Coolant reaches our cold plate through a level hose nipple and has to turn down into the plate. Your part makes that turn and holds the nipple up.

Measure from the plate's top face, on the port's axis. The port is a flat-floored socket in copper, 12 mm across, 2.5 mm deep, with a 7.5 mm bore below. The nipple, also copper, points level toward -x, its axis 26 mm up. Its shoulder is 13.3 mm across and rests at x = -7. Behind that it has a spigot 11.9 mm across and 5 mm long, bored 7.5 mm.

The nipple's tip is at x = -28.2 and can be pushed or pulled any way with 150 N. Its nut adds up to 4 Nm about the nipple's axis. Both joints are permanent and must hold 10.5 bar. Another fitting's nut, 20 mm across, stands on an axis at x = 27. Nothing may rise above 40 mm. Yearly need is 1,500, and there's no money for dies.

With no dies to pay for, the turn is made by two drilled bores that meet in a copper block. The piece is sawn from 14 mm square bar, its stem and spigot are turned, and both joints are brazed.

The 7.5 mm riser and the 8 mm cross bore end blind, with 5.6 and 2.5 mm of metal beyond their points. The nipple sits in a 12 mm socket, 5 mm deep, which leaves 1 mm of wall at the block's sides. Its end reaches into the riser, but 36 of the 44 mm² stay open.

The pull on the nipple's tip and the nut's torque decide the foot. Alone, the pull is worst when square to the 38.4 mm line from foot to tip. At the 11.9 mm spigot it then gives 150 × 38.4 / 139 = 41 MPa in bending; copper softened by brazing yields at about 60. The nut's 4 Nm on top of a sideways pull is too much: (4000 + 150 × 26) / 139 = 57 MPa in bending and 150 × 28.2 / 279 = 15 in shear, together √(57² + 3 × 15²), or about 62.5. So a 14 mm spanner must hold the block whenever the nut is turned, which keeps the torque off the foot. The stem above is 12.5 mm across, and flares to 13.3 mm to cover the socket's mouth. The block's top is at 33 mm, and its near face clears the other nut by 10 mm.

The model, in CadQuery:

```python
"""Elbow body. z = 0 is the plate's top face; the socket for the nipple looks toward -x."""

import cadquery as cq
import math

EDGE, FINE_EDGE = 0.3, 0.2  # broken edges
BRAZE_GAP = 0.05  # a side, in every brazed seat
BORE = 7.5  # coolant passage
SOCKET_D = 12  # each spigot stands on the flat floor of its socket, which holds the filler
SPIGOT_D = SOCKET_D - 2 * BRAZE_GAP
PORT_DEPTH, NIPPLE_DEPTH = 2.5, 5  # of the sockets in the plate and in the elbow's block
BLOCK, STEM_D, STEM_L = 14, 12.5, 19
FOOT_D, FOOT_LAND, FOOT_R = 13.3, 0.2, 1.5  # the braze fillets of stem and nipple are turned on them
FOOT_TOP = FOOT_LAND + math.sqrt(FOOT_R ** 2 - (FOOT_R - (FOOT_D - STEM_D) / 2) ** 2)
CROSS_Z = STEM_L + BLOCK / 2
CROSS_D, CROSS_DEPTH, DRILL_ANGLE = 8, 10, 140


def drill_point(d):
    return d / 2 / math.tan(math.radians(DRILL_ANGLE / 2))


def drilled(d, depth):
    """The room that a drill leaves, from z = 0 along +z."""
    return (
        cq.Workplane("XZ")
        .polyline([(0, 0), (d / 2, 0), (d / 2, depth), (0, depth + drill_point(d))])
        .close()
        .revolve(360, (0, 0, 0), (0, 1, 0))
    )


def socket(depth):
    """The room for a spigot, from its chamfered mouth at z = 0 along -z."""
    r = SOCKET_D / 2
    return (
        cq.Workplane("XZ")
        .polyline([(0, 0), (0, -depth), (r, -depth), (r, -FINE_EDGE), (r + FINE_EDGE, 0)])
        .close()
        .revolve(360, (0, 0, 0), (0, 1, 0))
    )


riser = drilled(BORE, PORT_DEPTH + CROSS_Z).translate((0, 0, -PORT_DEPTH))
cross = (
    drilled(CROSS_D, CROSS_DEPTH)
    .rotate((0, 0, 0), (0, 1, 0), 90)
    .translate((-BLOCK / 2, 0, CROSS_Z))
)
port = (
    socket(NIPPLE_DEPTH)
    .rotate((0, 0, 0), (0, 1, 0), -90)
    .translate((-BLOCK / 2, 0, CROSS_Z))
)

block = (
    cq.Workplane("XY", origin=(0, 0, STEM_L))
    .box(BLOCK, BLOCK, BLOCK, centered=(True, True, False))
    .edges("|Z")
    .fillet(EDGE)
    .faces(">Z")
    .chamfer(FINE_EDGE)
)
stem = (
    cq.Workplane("XZ")
    .moveTo(0, 0)
    .lineTo(FOOT_D / 2, 0)
    .lineTo(FOOT_D / 2, FOOT_LAND)
    .radiusArc((STEM_D / 2, FOOT_TOP), FOOT_R)
    .lineTo(STEM_D / 2, STEM_L)
    .lineTo(0, STEM_L)
    .close()
    .revolve(360, (0, 0, 0), (0, 1, 0))
)
spigot = (
    cq.Workplane("XY")
    .circle(SPIGOT_D / 2)
    .extrude(-PORT_DEPTH)
    .faces("<Z")
    .chamfer(FINE_EDGE)
)
elbow = block.union(stem).union(spigot).cut(riser).cut(cross).cut(port)

result = elbow
```
